Carrier of a vacuum gripper, between suction plate and housing; it gathers air from the plate's ports. 200 a year. Datum: centre of its underside, mm.
- Plate below: 7 mm ports in seven rows 17 apart, alternately 14 and 13 at pitch 20, less the ten places of the M4 screws and the sleeves; M4 at (-120/40/120, ±34), in holes slotted 1 mm each way along x; dowels Ø3 and Ø4 at x -130 and 130, 3.8 tall.
- Steel sleeves Ø9 x 14, lower collar Ø14 x 1.5, at (-70/-30, ±17). Flange foot Ø68 at x -53, z 14, spigot Ø32.7 x 2.
- Ejector unit, z 10: M4 (69/91, ±38), mouth 30 x 58 at x 68. Below it a screen 34 x 62, M3 (68, ±14).
- Foam gaskets, 3 thick: 3.4 wide round the rim, 4 wide round the ejector mouth.
- Housing: M4 from below, (0/±122, ±68.5), z 10.
- Board, z 15: M3 (-136/-96, -30/38). Hood: M3 (-126, -41.5/49.5), (-84.5, 30).
- Switch: face (-73, -71.4, 28.3), leaning 22°, M3 lugs 68 apart, 16 behind.
- Air union M14 (-54, 46), z 51; hexagon 17 x 4 with its top at z 47, elbow Ø13 towards +x at z 34. Sensing elbow M5 (-10, 34), z 16.
- 660 mbar; 150 N knock at x 167.
- Printer's room 300 x 165 x 165.

Posts, channels and seats at a dozen places, at 200 a year, suit one piece of sintered PA12. At 286 mm long it fits the printer.

A 10 mm slab has a groove, 11 mm wide and 6.5 mm deep, over each row of ports; the two outermost are 9 mm wide. Cross channels join the grooves and a plenum lies under the ejectors. All are open below, so the powder falls out and the plate closes them. A rim groove, 4 x 2 mm, takes a gasket.

Bars across the ejector mouth bear the screen against the flow. Metal inserts take the screws.

A 4 mm pedestal brings the slab to the sleeves' 14 mm. The base then hangs on their collars: the knock puts 150 x 254 / 57 = 668 N on two of them, 4.6 MPa.

Sintered lengths stray by some 0.3%, or 0.7 mm over the 244 mm between the end ears. The ears are therefore slotted by 1 mm each way, as is one dowel hole.

The union slides sideways into a fork that holds its hexagon.

The part in CadQuery (millimetres):

```python
"""Base. Origin: centre of its underside. SWITCH_AT and UNION_AT count z from the gripper's underside, BASE_Z lower."""

import math

import cadquery as cq

INSERT_L = {3: 5, 4: 6, 5: 8}
INSERT_ROOM = 2
FLOAT = 1  # lengthwise play each way wherever sintered lengths meet: they stray by 0.3%
GASKET_SEAT = 2
LEAD_IN = 0.5
FOAM_T = 20
CELL_PITCH, ROW_PITCH, ROW_LENGTHS = 20, 17, (14, 13, 14, 13, 14, 13, 14)  # staggered rows, alike from either face
ROWS = [(k - (len(ROW_LENGTHS) - 1) / 2) * ROW_PITCH for k in range(len(ROW_LENGTHS))]
PLATE_SCREWS = [(k * CELL_PITCH, way * 2 * ROW_PITCH) for way in (-1, 1) for k in (-6, 2, 6)]
SLEEVES = [(k * CELL_PITCH, way * ROW_PITCH) for way in (-1, 1) for k in (-3.5, -1.5)]
FILM_T = 0.25
REGISTERS = [(-130, 3), (130, 4)]
REGISTER_L = 8
PLATE_T = 2.66
PORT_D = 7
PLATE_Z = FOAM_T + 2 * FILM_T
BASE_L, BASE_W, BASE_R, BASE_T = 286, 126, 10, 10
BASE_Z = PLATE_Z + PLATE_T
FLOOR_Z = BASE_Z + BASE_T
GROOVE_W, GROOVE_H, BOSS_D = 11, 6.5, 10.5
CROSS_CHANNELS = [(x, way * k * ROW_PITCH) for way in (-1, 1) for x, k in ((-100, 0.5), (-50, 0.5), (10, 2.5), (80, 2.5))]  # round the bosses, and to the outer rows
RIM = 2.5
RIM_GROOVE_W = 4
PEDESTAL_X, PEDESTAL_L, PEDESTAL_W, PEDESTAL_R, PEDESTAL_H = -45, 86, 70, 30, 4  # spreads the knock at x 167 under the flange foot
EARS, EAR_Y, EAR_SPAN, EAR_W, EAR_T, EAR_SLOT = (-122, 0, 122), 68.5, 147, 12, 5, 4.8
HOUSING_SCREWS = [(x, way * EAR_Y) for way in (-1, 1) for x in EARS]
SENSE_AT, SENSE_H = (-10, ROWS[5]), 6
TIE_BRIDGES, BRIDGE_H, TUNNEL = [(-26, 46), (-75, 46)], 5, 11
PANEL_T = 4
UNION_AT = (-54, 46, 74)
UNION_D = 14
UNION_FLATS = 17
UNION_DROP = 13
TURRET_D = 22
SWITCH_AT, SWITCH_LEAN = (-73, -71.4, 51.5), 22
SWITCH_DEPTH = 16
LUG_SPAN = 68
LUG_W = 9
FLANGE_X = -53
FOOT_SPIGOT_D = 33
FOOT_SPIGOT_H = 2
SLEEVE_D, SLEEVE_COLLAR_D, SLEEVE_COLLAR_T, SLEEVE_BOSS_D, SLEEVE_L = 9, 14, 1.5, 18, BASE_T + PEDESTAL_H
GENERATOR_X = 44
ROOM_FROM = 9
ROOM_TO = 39
ROOM_W = 58
ROOM_X = (ROOM_FROM + ROOM_TO) / 2
HOLDER_SCREWS = [(x, way * 38) for way in (-1, 1) for x in (25, 47)]
PLENUM_L, PLENUM_H, HOLDER_GASKET_W = 44, 5, 4
WINDOW_L, WINDOW_W, WINDOW_COUNT, BAR_W, EYE_D = 26, 12, 4, 2, 8  # the grille's bars bear the screen from above, its frame from below
SCREEN_W = 62
SCREEN_SCREWS = [(0, way * (WINDOW_W + BAR_W)) for way in (-1, 1)]
BOARD_AT = (-116, 4)
BOARD_POST = 5
BOARD_HOLES = [(x, y) for x in (-20, 20) for y in (-34, 34)]
HOOD_SCREWS = [(-10, -45.5), (-10, 45.5), (31.5, 26)]


def at(x=0, y=0, z=0):
    return cq.Workplane("XY", origin=(x, y, z))


def rounded(plane, length, width, r, height):
    """A plate with rounded corners at each point of the workplane."""
    return plane.rect(length, width).extrude(height).edges("|Z").fillet(r)


def bored(d, depth):
    """A flat-bottomed bore down from z = 0, with a lead-in."""
    points = [(0, 0), (d / 2 + LEAD_IN, 0), (d / 2, -LEAD_IN), (d / 2, -depth), (0, -depth)]
    return cq.Workplane("XZ").polyline(points).close().revolve(360, (0, 0), (0, 1))


def insert_holes(plane, size, way=-1):
    return plane.circle((size + 1) / 2).extrude(way * (INSERT_L[size] + INSERT_ROOM))


def rim_band(width, height):
    """A band along the middle of the groove round the base's rim."""
    outer, inner = [
        rounded(at(), BASE_L - 2 * inset, BASE_W - 2 * inset, BASE_R - inset, height)
        for inset in (RIM + (RIM_GROOVE_W - width) / 2, RIM + (RIM_GROOVE_W + width) / 2)
    ]
    return outer.cut(inner)


def holder_band(height, play=0.0):
    """A band round the mouth of the holder's suction room."""
    outer, inner = [
        rounded(at(), ROOM_TO - ROOM_FROM + 2 * out, ROOM_W + 2 * out, 1 + out, height)
        for out in (HOLDER_GASKET_W + play, -play)
    ]
    return outer.cut(inner)


def grille(height):
    """The openings above the dust screen, less the eyes for its screws."""
    eyes = at().pushPoints(SCREEN_SCREWS).circle(EYE_D / 2).extrude(height)
    return (
        at()
        .rarray(1, WINDOW_W + BAR_W, 1, WINDOW_COUNT)
        .rect(WINDOW_L, WINDOW_W)
        .extrude(height)
        .cut(eyes)
        .edges("|Z")
        .fillet(1)
    )


screen_at = (GENERATOR_X + ROOM_X, 0)
holder_screws = [(GENERATOR_X + x, y) for x, y in HOLDER_SCREWS]

base = rounded(at(), BASE_L, BASE_W, BASE_R, BASE_T).faces(">Z").edges().chamfer(1)

# slotted ears for the housing
ears = rounded(at(z=BASE_T).pushPoints([(x, 0) for x in EARS]), EAR_W, EAR_SPAN, 3, -EAR_T)
ear_slots = at(z=BASE_T).pushPoints(HOUSING_SCREWS).slot2D(2 * FLOAT + EAR_SLOT, EAR_SLOT).extrude(-EAR_T)
base = base.union(ears.cut(ear_slots))

# pedestal of the flange
base = base.union(rounded(at(PEDESTAL_X, 0, BASE_T), PEDESTAL_L, PEDESTAL_W, PEDESTAL_R, PEDESTAL_H))
base = base.cut(bored(FOOT_SPIGOT_D, FOOT_SPIGOT_H + 1).translate((FLANGE_X, 0, BASE_T + PEDESTAL_H)))

# posts of the board and its hood
posts = BOARD_HOLES + HOOD_SCREWS
base = base.union(at(*BOARD_AT, BASE_T).pushPoints(posts).circle(4).extrude(BOARD_POST))
base = base.cut(insert_holes(at(*BOARD_AT, BASE_T + BOARD_POST).pushPoints(posts), 3))

# posts of the switch
lean = math.radians(SWITCH_LEAN)
switch = cq.Plane(
    origin=(SWITCH_AT[0], SWITCH_AT[1], SWITCH_AT[2] - BASE_Z),
    xDir=(1, 0, 0),
    normal=(0, -math.cos(lean), math.sin(lean)),
)
lugs = (
    cq.Workplane(switch)
    .workplane(offset=-SWITCH_DEPTH)
    .pushPoints([(way * LUG_SPAN / 2, -LUG_W / 2) for way in (-1, 1)])
    .rect(LUG_W, 2 * LUG_W)
    .extrude(-LUG_W)
)
base = base.union(lugs)
base = base.cut(insert_holes(cq.Workplane(switch).workplane(offset=-SWITCH_DEPTH).rarray(LUG_SPAN, 1, 2, 1), 3))

# the union slides into a fork, which holds its hexagon
union_x, union_y, union_z = UNION_AT[0], UNION_AT[1], UNION_AT[2] - BASE_Z
hexagon_z = union_z - PANEL_T
turret = (
    at(union_x, union_y, BASE_T)
    .circle(TURRET_D / 2)
    .extrude(UNION_AT[2] - FLOOR_Z)
    .cut(at(union_x, union_y, union_z).circle(UNION_D / 2 + 0.2).extrude(-2 * UNION_DROP))
    .cut(at(union_x, union_y, union_z).rect(TURRET_D, UNION_D + 0.4, centered=(False, True)).extrude(-2 * UNION_DROP))
    .cut(at(union_x, union_y, hexagon_z).polygon(6, (UNION_FLATS + 0.4) / math.cos(math.pi / 6)).extrude(-4.5))
    .cut(at(union_x, union_y, hexagon_z).rect(TURRET_D, UNION_FLATS + 0.4, centered=(False, True)).extrude(-4.5))
    # the valve leads pass under it
    .cut(at(union_x, union_y, BASE_T).rect(TURRET_D + 1, TUNNEL).extrude(TUNNEL))
)
base = base.union(turret)

# sensing port
base = base.union(at(*SENSE_AT, BASE_T).circle(6).extrude(SENSE_H))
base = base.cut(at(*SENSE_AT).circle(3).extrude(BASE_T + SENSE_H))

# bridges for cable ties
bridges = at(z=BASE_T).pushPoints(TIE_BRIDGES).rect(10, 4).extrude(BRIDGE_H)
base = base.union(bridges.cut(at(z=BASE_T).pushPoints(TIE_BRIDGES).rect(5, 4).extrude(BRIDGE_H - 2)))

# a groove over each row of cells, cross channels, and a boss round each insert and sleeve
grooves = at(*screen_at).rect(PLENUM_L, ROWS[-2] - ROWS[1]).extrude(GROOVE_H)
row_limits = at().rect(BASE_L, ROWS[-1] - ROWS[0] + PORT_D).extrude(GROOVE_H)
for count, y in zip(ROW_LENGTHS, ROWS):
    row = rounded(at(0, y), (count - 1) * CELL_PITCH + PORT_D + 2 * FLOAT, GROOVE_W, PORT_D / 2, GROOVE_H)
    grooves = grooves.union(row.intersect(row_limits))
for x, y in CROSS_CHANNELS:
    grooves = grooves.union(at(x, y).rect(GROOVE_W, ROW_PITCH).extrude(GROOVE_H))
grooves = grooves.cut(at().pushPoints(PLATE_SCREWS).rect(BOSS_D, ROW_PITCH).extrude(GROOVE_H))
for d, places in ((BOSS_D, holder_screws), (SLEEVE_BOSS_D, SLEEVES)):
    grooves = grooves.cut(at().pushPoints(places).circle(d / 2).extrude(GROOVE_H))
base = base.cut(grooves)
base = base.cut(rim_band(RIM_GROOVE_W, GASKET_SEAT))

# the roof is thicker between the screen and the holder's gasket
base = base.union(at(*screen_at, PLENUM_H).rect(PLENUM_L, SCREEN_W + 10).extrude(BASE_T - PLENUM_H))
base = base.cut(holder_band(GASKET_SEAT, 0.3).translate((*screen_at, BASE_T - GASKET_SEAT)))
base = base.cut(grille(BASE_T).translate((*screen_at, 0)))
base = base.cut(insert_holes(at(*screen_at, PLENUM_H).pushPoints(SCREEN_SCREWS), 3, way=1))
base = base.cut(insert_holes(at(z=BASE_T).pushPoints(holder_screws), 4))
base = base.cut(insert_holes(at().pushPoints(PLATE_SCREWS), 4, way=1))

base = base.cut(at().pushPoints(SLEEVES).circle(SLEEVE_COLLAR_D / 2 + 0.2).extrude(SLEEVE_COLLAR_T))
sleeve_bore = bored(SLEEVE_D + 0.2, SLEEVE_L).rotate((0, 0, 0), (1, 0, 0), 180)
for x, y in SLEEVES:
    base = base.cut(sleeve_bore.translate((x, y, SLEEVE_COLLAR_T)))

# a hole and a slot for the plate's dowels
(hole_x, hole_d), (slot_x, slot_d) = REGISTERS
base = base.cut(at(hole_x).circle((hole_d + 0.3) / 2).extrude(REGISTER_L - PLATE_T))
base = base.cut(at(slot_x).slot2D(2 * FLOAT + slot_d + 0.3, slot_d + 0.3).extrude(REGISTER_L - PLATE_T))

result = base
```
